A roller chain drives the rail axle of a greenhouse robot, and hands and leaves must be kept off it from below and from its open side. Datum: the motor's axis. x runs along the chain to the axle, which is 157 mm away and 15.9° downhill; y is square to the chain, upwards; z runs along the axles.

- Chain and sprocket teeth: 30 mm radius at both ends, z = 79 to 93.
- The motor can be set from x = −11 to +3.
- Motor plate: its face at z = 65 has M4 threads at (−44, −45) and (50, −45).
- The axle, 25 mm thick, runs on past the chain and is already in place, as is the chain.
- The guard goes on from below.
- Nothing may hang lower than a level 83 mm vertically below the motor's axis, where heating pipes pass.
- Wet, humid air; 60 a year.

I fold a trough from 1.52 mm DC01: a tab on the motor plate, a floor under the chain and a wall on its open side. Laser, brake, spot welder and stud welder make it without tools of its own, and it is powder coated against the damp.

The floor's underside lies at y = −36, which leaves about 4 mm under the chain. The wall stands at z = 100, nearly 6 mm from the chain's pins.

The slope is the difficulty. Carried on straight past the axle's sprocket, the floor would sink about 3 mm below the permitted level. So it runs straight only to x = 157, under the axle, and then turns up. The wall ends beside it as a round cheek of 32 mm radius about the axle. The tab hangs lower still, so it ends at x = 60.

A slot 32 mm wide, open at the top, lets the cheek rise round the 25 mm axle. The trough starts at x = −54, which leaves 13 mm beyond the sprocket with the motor right back.

A finger can be drawn in at both places where the chain meets the axle's sprocket. Three things keep hands away from them:

- From below, a floor that ended with the wall's fold, at x = 147, would stop 10 mm short of that point and 40 mm short of the sprocket's far side. So it goes on as a tongue from z = 60 to 96, free of the cheeks: straight to x = 157, then rolled up round the axle for a quarter turn, with 36 mm outside radius. It keeps an even 4 mm from the chain, too little for a finger to be drawn in, and stays 4 mm above the permitted level. The brake rolls it in short steps, before the wall is folded up.
- From the open side, the slot alone would bare the upper run above the axle. A loose cover of the same sheet, 62 mm wide and notched 32 mm wide for the axle, closes it up to y = 32 once the guard is on. It is lowered over the axle and pushed onto two M4 weld studs on the cheek's outer face, at y = 8 and 23.5 mm to either side of the axle, where flange nuts hold it. The chain mustn't run before it is on. The program draws this plate on its own, as `cover`, since the guard has to go up without it.
- From the motor's side, the motor plate covers the lower run only to x = 89 and the upper one to x = 113. A hand that came up past a floor's edge at z = 70 would reach both places from there. So the floor widens to z = 60 from x = 88 on, like the tongue, and from x = 90 it carries a second cheek: an angle of the same sheet, spot-welded under it, with its outer face at z = 56. That is past the sprocket's hub, which ends at z = 61. Its round end, slot, cover and studs are those of the open side. The welded joint gets zinc weld-through primer, since no powder reaches into it.

The model, in CadQuery:

```python
"""Chain guard. A trough close under the chain: x runs from the motor to the axle, y is up, z is across the robot."""

import math

import cadquery as cq

SKIN = 1.52  # the guard's sheet
PLATE = 4.76
BEND_R = 2
CLEAR = {3: 3.4, 4: 4.5, 5: 5.5, 6: 6.6, 8: 9, 10: 10.5}  # clearance holes
EDGE_BREAK = 0.3  # on cut edges that a hand meets: outlines
SHAFT_D = 25
MOTOR_PLATE_X = 60
GUARD_DROP, GUARD_HALF, GUARD_X, GUARD_FROM = 36, 32, 100, -54  # measured from the motor along the chain
GUARD_TAB, GUARD_SCREWS = 16, [(-44, -45), (50, -45)]
GUARD_INNER_X, GUARD_INNER_FROM, GUARD_FOOT = 56, 90, 76  # the second cheek's outer face and start; the edge of its welded foot
GUARD_TONGUE = (60, 96)  # z of its edges, clear of both cheeks
COVER_STUDS, COVER_STUD_L = [(-23.5, 8), (23.5, 8)], 12  # measured from the axle
SPROCKET_PITCH = 9.525  # chain pitch
SPROCKET_N = 17  # teeth
CHAIN_PITCH = SPROCKET_PITCH  # pitch
CHAIN_LINKS = 50  # length in pitches
CHAIN_C = (CHAIN_LINKS - SPROCKET_N) * CHAIN_PITCH / 2  # distance between the sprockets' axes


def bend(sheet, inside, outside):
    """Rounds a fold that runs along x; inside and outside are the (z, y) of its two sharp corners."""
    for (z, y), radius in ((inside, BEND_R), (outside, BEND_R + SKIN)):
        corner = cq.selectors.NearestToPointSelector((sheet.edges("|X").val().Center().x, y, z))
        sheet = sheet.edges("|X").edges(corner).fillet(radius)
    return sheet


def is_across(edge):
    """Whether the edge runs through the sheet's thickness."""
    return abs(edge.Length() - SKIN) < 0.001


def break_edges(panel):
    """Chamfers the outline of the panel on both faces."""
    cut_faces = panel.faces().filter(lambda face: any(is_across(edge) for edge in face.Edges()))
    return cut_faces.edges().filter(lambda edge: not is_across(edge)).chamfer(EDGE_BREAK)


def round_end(sheet, top):
    """Ends the wall as a round cheek beside the axle's sprocket, with the slot that rises round the axle."""
    cheek = (
        cq.Workplane("XY", origin=(CHAIN_C - GUARD_HALF / 2, 0, top))
        .slot2D(3 * GUARD_HALF, 2 * GUARD_HALF)
        .extrude(-SKIN)
    )
    slot = (
        cq.Workplane("XY", origin=(CHAIN_C, GUARD_DROP / 2, top))
        .slot2D(GUARD_DROP + SHAFT_D + 7, SHAFT_D + 7, 90)
        .extrude(-SKIN)
    )
    return sheet.union(cheek).cut(slot)


tab, end, tab_end = MOTOR_PLATE_X + PLATE + SKIN, CHAIN_C - 10, GUARD_SCREWS[1][0] + 10
floor = -GUARD_DROP + SKIN
foot = -GUARD_DROP - SKIN

# the floor's wide end, of one piece with it, rolled up round the axle's sprocket
roll_r = GUARD_DROP - SKIN
diagonal = math.sqrt(0.5)
tongue = (
    cq.Workplane("XY", origin=(0, 0, GUARD_TONGUE[0]))
    .moveTo(GUARD_INNER_FROM - 2, -GUARD_DROP)
    .lineTo(CHAIN_C, -GUARD_DROP)
    .threePointArc((CHAIN_C + GUARD_DROP * diagonal, -GUARD_DROP * diagonal), (CHAIN_C + GUARD_DROP, 0))
    .lineTo(CHAIN_C + roll_r, 0)
    .threePointArc((CHAIN_C + roll_r * diagonal, -roll_r * diagonal), (CHAIN_C, -roll_r))
    .lineTo(GUARD_INNER_FROM - 2, -roll_r)
    .close()
    .extrude(GUARD_TONGUE[1] - GUARD_TONGUE[0])
)
tongue = break_edges(tongue)

# an angle on the motor's side, spot-welded under the floor
inner_cheek = (
    cq.Workplane("ZY", origin=(end, 0, 0))
    .polyline([
        (GUARD_INNER_X, GUARD_HALF),
        (GUARD_INNER_X, foot),
        (GUARD_FOOT, foot),
        (GUARD_FOOT, foot + SKIN),
        (GUARD_INNER_X + SKIN, foot + SKIN),
        (GUARD_INNER_X + SKIN, GUARD_HALF),
    ])
    .close()
    .extrude(end - GUARD_INNER_FROM)
)
inner_cheek = bend(inner_cheek, (GUARD_INNER_X + SKIN, foot + SKIN), (GUARD_INNER_X, foot))
inner_cheek = break_edges(round_end(inner_cheek, GUARD_INNER_X + SKIN))

guard = (
    cq.Workplane("ZY", origin=(end, 0, 0))
    .polyline([
        (tab, -GUARD_DROP - GUARD_TAB),
        (tab, -GUARD_DROP),
        (GUARD_X, -GUARD_DROP),
        (GUARD_X, GUARD_HALF),
        (GUARD_X - SKIN, GUARD_HALF),
        (GUARD_X - SKIN, floor),
        (tab - SKIN, floor),
        (tab - SKIN, -GUARD_DROP - GUARD_TAB),
    ])
    .close()
    .extrude(end - GUARD_FROM)
)
guard = bend(guard, (tab, -GUARD_DROP), (tab - SKIN, floor))
guard = bend(guard, (GUARD_X - SKIN, floor), (GUARD_X, -GUARD_DROP))
guard = guard.cut(
    cq.Workplane("XY")
    .box(end - tab_end, 2 * GUARD_DROP, 10, centered=False)
    .translate((tab_end, -2 * GUARD_DROP, tab + BEND_R + 2 - 10))
)
guard = break_edges(round_end(guard, GUARD_X))
guard = guard.cut(
    cq.Workplane("XY", origin=(0, 0, tab)).pushPoints(GUARD_SCREWS).circle(CLEAR[4] / 2).extrude(-SKIN)
)
guard = guard.union(tongue).union(inner_cheek)
for top in (GUARD_X + COVER_STUD_L, GUARD_INNER_X):
    # M4 weld studs for the covers
    guard = guard.union(
        cq.Workplane("XY", origin=(CHAIN_C, 0, top)).pushPoints(COVER_STUDS).circle(2).extrude(-COVER_STUD_L)
    )

result = guard
```
